This piece joins a breaker's coil to its fixed contact tip and leads the arc away from there. The datum is the middle of the face that carries the tip; x points toward the arc plates and y away from the moving contact.

- Tip: silver composite, 3.6 mm along x and 4 mm across, brazed on. The moving contact presses it with 4.4 N.
- Coil: a 2.4 mm copper wire end, welded to the opposite face. It runs along x, 4.6 mm to one side of the middle, and ends at x = 1.8 mm.
- Arc plates: the first has its face at x = 5.05 mm, is 12.4 mm wide, and reaches from y = 1 to 16 mm. The arc must be able to climb beside it.
- A steel yoke ends at x = -3 mm and must not be touched.
- The case is 14.9 mm wide inside.
- Carries 32 A steadily and up to 6 kA for milliseconds. 1,500,000 a year.

One bent strip can do all three jobs: seat the tip, take the coil and guide the arc. I stamp and bend it from 1.2 mm copper, which brazes well. It is harder to weld, as it carries current and heat away fast: resistance welding the coil to it takes a short, very strong pulse and tungsten or molybdenum electrodes.

The coil's wire reaches 4.6 + 1.2 = 5.8 mm from the middle, so the strip is 13 mm wide and supports it fully. That width also covers the arc plates.

The short leg begins 2.4 mm behind the tip's centre and stays 0.6 mm clear of the yoke. The long leg turns up beside the first plate, leaving a 0.85 mm gap, and climbs to y = 14.5 mm, nearly the plate's full height. The inside bend radius is 1 mm.

Strength and heating are no problem. The contact's 4.4 N, 3.6 mm from the upright leg, bends the strip by only 5 MPa. The current density is 32 / 15.6 = 2 A/mm².

The model, in CadQuery:

```python
"""Fixed contact. The brief's datum lies at x = -26.8, y = 47.5, z = 0 here; the axes point the same way."""

import cadquery as cq

PLATE_T = 1.2
BEND_R = 1
CONTACT = cq.Vector(-26.8, 46.5)
TIP_T = 1
STRIP_W = 13
FIXED_CONTACT = [(-29.2, CONTACT.y + TIP_T + PLATE_T / 2), (-23.2, CONTACT.y + TIP_T + PLATE_T / 2), (-23.2, 62)]

(x_tip, _), (x_bend, y_bend), (_, y_end) = FIXED_CONTACT
thickness = PLATE_T
width = STRIP_W

inner = (x_bend - thickness / 2, y_bend + thickness / 2)
outer = (x_bend + thickness / 2, y_bend - thickness / 2)

# An even band along a middle line, with round corners.
result = (
    cq.Workplane("XY")
    .polyline([
        (x_tip, outer[1]),
        outer,
        (outer[0], y_end),
        (inner[0], y_end),
        inner,
        (x_tip, inner[1]),
    ])
    .close()
    .extrude(width / 2, both=True)
    .edges("|Z")
    .edges(cq.selectors.NearestToPointSelector((*inner, 0)))
    .fillet(BEND_R)
    .edges("|Z")
    .edges(cq.selectors.NearestToPointSelector((*outer, 0)))
    .fillet(BEND_R + thickness)
)
```
